The filler wire's guide tube hangs beside a TIG torch, and this part holds it. The operator sets its height by hand, without tools, by 8 mm either way.

Heights are from the electrode's tip. A clamp on the torch, 22 mm high, has its centre at 116 mm. It offers an upright groove 12.2 mm wide and 3 mm deep, with an M5 thread in its middle for a thumb screw. The guide's swivel must pivot at 45.5 mm. It lies flat against the post's side, at right angles to the groove's face, and has an M5 thread for a second thumb screw.

The wire pushes with a few newtons. Everything here weaves with the torch, so keep it light. Arc heat and spatter come from below. Twenty a year.

The force is tiny, so weight and setting decide. A 12 mm square bar of 6061, 100 mm long, weighs about 35 g; steel would be nearly three times that. Its square section slides in the groove with 0.2 mm of play and can't turn.

The height is set by a slot, 5.5 mm wide, whose centre lies 70.5 mm above the pivot. Its 16 mm between end centres gives the 8 mm either way. The bar keeps 3.25 mm on each side of it.

The pivot is a 5.5 mm cross hole, 8 mm from the lower end, at right angles to the slot. Each thumb screw so clamps one setting, and height and angle don't disturb each other. The bar is sawn, slotted and drilled, and stays bare.

The model, in CadQuery:

```python
"""Wire post. About the swivel's pivot."""

import math
import cadquery as cq


def polar(r, angle):
    return (r * math.cos(math.radians(angle)), r * math.sin(math.radians(angle)))


CLEAR = {3: 3.4, 4: 4.5, 5: 5.5, 6: 6.6, 8: 9, 10: 11, 12: 13.5, 16: 17.5}
WIRE_CLAMP_Z = 116
WIRE_POST_Y = -52
WIRE_POST = 12
WIRE_POST_L = 100
WIRE_ANGLE = 30
WIRE_AIM = (-2, -3)
SWIVEL_ARM = 14

WIRE_SLOT, WIRE_FOOT, WIRE_Y = 16, -8, WIRE_POST_Y - WIRE_POST / 2
WIRE_RUN, WIRE_RISE = polar(1, WIRE_ANGLE)
SWIVEL_AT = (WIRE_AIM[0] + SWIVEL_ARM * WIRE_RISE - WIRE_Y) / WIRE_RUN  # along the wire, from the pool
WIRE_Z = WIRE_AIM[1] + SWIVEL_AT * WIRE_RISE + SWIVEL_ARM * WIRE_RUN

post = (
    cq.Workplane("XY", origin=(0, 0, WIRE_FOOT))
    .box(WIRE_POST, WIRE_POST, WIRE_POST_L, centered=(True, True, False))
)
pivot = cq.Workplane("YZ").circle(CLEAR[5] / 2).extrude(WIRE_POST, both=True)
slot = (
    cq.Workplane("XZ")
    .center(0, WIRE_CLAMP_Z - WIRE_Z)
    .slot2D(WIRE_SLOT + CLEAR[5], CLEAR[5], 90)
    .extrude(WIRE_POST, both=True)
)

result = post.cut(pivot).cut(slot)
```
